- Job: catch what falls into the slot in a robot's base, under its swinging leg, before it lands on the electronics.
- Datum: base centre at floor level; x to the rear, z up.
- The leg turns about a cross axis at x −93, z 182, from 5° forward to 70° back. Its end has a radius of 70.5 mm and is 149 mm wide. Above the end it is 84 mm deep, front to back.
- Pedestal plates stand on both sides, 150 mm apart. They have windows and don't reach the top of the slot. Their rear edge slopes down from x −55, z 214 to x 42, z 68.
- The base cover's lip ends at x −167, z 241. Its sloping floor starts at x 85, z 164.
- The base plate, 10 mm thick, has its top at z 36 and can be reached from below. It is free only at x −160 to −128 and x 40 to 82.
- A relay at x −84 to −60 reaches z 100.
- Must survive a dropped half-litre bottle.
- 60 a year.

The leg's end sweeps a circle, so the well is a bowl about the same axis. Its inner radius of 72.75 mm leaves 2.25 mm to the leg. From the bowl a straight floor climbs rearward and ends 3 mm short of the cover's slope. In front a wall rises to z 239, 2 mm under the lip.

The pedestal plates guard part of the sides, so the well is an open strip, 148 mm wide, with 1 mm of play on each side. Small things can still slip past above the plates and through their windows. Behind x −2 the plates lie lower than the floor, so they don't guard its last 84 mm, and from a bare floor even a bottle could roll off sideways. Each edge of the floor therefore has a rim, 2.5 mm thick and 25 mm high, from x −20 to 81 and within the 148 mm. It clears the leg by about 6 mm at full lean. Small things can still fall past outside the rims. The bowl's underside passes about 7 mm above the relay.

Two feet stand at x −150 and 60, where the plate is free. Each is a 12 mm post on a 60 mm wide rib, with a hole for a 4.2 mm tapping screw from below.

I print it in PA12 with a 2.5 mm wall. Bowl, rims, ribs and posts come out as one piece, and 60 a year would not repay a mould. The bottle drop is to be tested.

The model, in CadQuery:

```python
"""Ankle well."""

import math
import cadquery as cq

ANKLE_X, ANKLE_Z = -93, 182
WALL = 2.5  # of bowl, floor, rims and ribs


def polar(r, angle):
    return r * math.cos(math.radians(angle)), r * math.sin(math.radians(angle))


TAPPING_PILOT = {2.9: 2.3, 4.2: 3.3}
LEG_LENGTH = 120
LEG_OUT = 15  # height of the output face
INNER = LEG_LENGTH / 2  # half the length of the joint module in the leg's end
FORK = INNER + LEG_OUT  # from the middle to the pedestal plates
BASE_TOP = 253
SLOT_X = (-167, 230)
SLOT_HALF = 85
SLOT_LIP = 12
RAMP_ANGLE = 28
RAMP_STEP = 12
CHASSIS_Z = (26, 36)
WELL_FEET = (-150, 60)
RIM_X, RIM_H = (-20, 81), 25  # along the floor's edges, where the pedestal plates lie too low to guard them


def ramp_height(x):
    return BASE_TOP - RAMP_STEP - (SLOT_X[1] - x) * math.tan(math.radians(RAMP_ANGLE))


def make_ankle_well():
    r, end, wide = ANKLE_X - SLOT_X[0], SLOT_HALF - 3, FORK - 1
    top, end_z = BASE_TOP - SLOT_LIP - 2, ramp_height(end) - 1
    feet = [(x, 0) for x in WELL_FEET]

    def on_bowl(radius, angle):
        x, z = polar(radius, angle)
        return ANKLE_X + x, ANKLE_Z + z

    low_x, low_z = on_bowl(r, 290)  # where the bowl ends and the floor starts
    slope = (end_z - low_z) / (end - low_x)
    outer, inner = r + WALL / 2, r - WALL / 2

    bowl = (
        cq.Workplane("XZ")
        .moveTo(ANKLE_X - outer, top)
        .lineTo(ANKLE_X - outer, ANKLE_Z)
        .threePointArc(on_bowl(outer, 235), on_bowl(outer, 290))
        .lineTo(*on_bowl(inner, 290))
        .threePointArc(on_bowl(inner, 235), (ANKLE_X - inner, ANKLE_Z))
        .lineTo(ANKLE_X - inner, top)
        .close()
        .extrude(wide, both=True)
    )
    nx, nz = polar(WALL / 2, math.degrees(math.atan(slope)) + 90)
    floor = (
        cq.Workplane("XZ")
        .polyline([
            (low_x - nx, low_z - nz),
            (end - nx, end_z - nz),
            (end + nx, end_z + nz),
            (low_x + nx, low_z + nz),
            on_bowl(inner, 290),
        ])
        .close()
        .extrude(wide, both=True)
    )
    well = bowl.union(floor)

    # the feet end within the thickness of bowl and floor
    below = (
        cq.Workplane("XZ")
        .moveTo(SLOT_X[0], ANKLE_Z)
        .threePointArc(on_bowl(r, 235), (low_x, low_z))
        .lineTo(end, end_z)
        .lineTo(end, CHASSIS_Z[1])
        .lineTo(SLOT_X[0], CHASSIS_Z[1])
        .close()
        .extrude(wide, both=True)
    )
    height = ANKLE_Z - CHASSIS_Z[1]
    posts = (
        cq.Workplane("XY", origin=(0, 0, CHASSIS_Z[1]))
        .pushPoints(feet)
        .circle(6)
        .extrude(height)
    )
    ribs = (
        cq.Workplane("XY", origin=(0, 0, CHASSIS_Z[1]))
        .pushPoints(feet)
        .rect(WALL, 60)
        .extrude(height)
    )
    well = well.union(posts.union(ribs).intersect(below))

    root = [(x, low_z + (x - low_x) * slope) for x in RIM_X]
    for y in (-wide, wide - WALL):  # the rims
        rim = (
            cq.Workplane("XZ")
            .workplane(offset=y)
            .polyline(root + [(x, z + WALL / 2 + RIM_H) for x, z in root[::-1]])
            .close()
            .extrude(WALL)
        )
        well = well.union(rim)

    pilots = (
        cq.Workplane("XY", origin=(0, 0, CHASSIS_Z[1]))
        .pushPoints(feet)
        .circle(TAPPING_PILOT[4.2] / 2)
        .extrude(14)
    )
    return well.cut(pilots)


result = make_ankle_well()
```
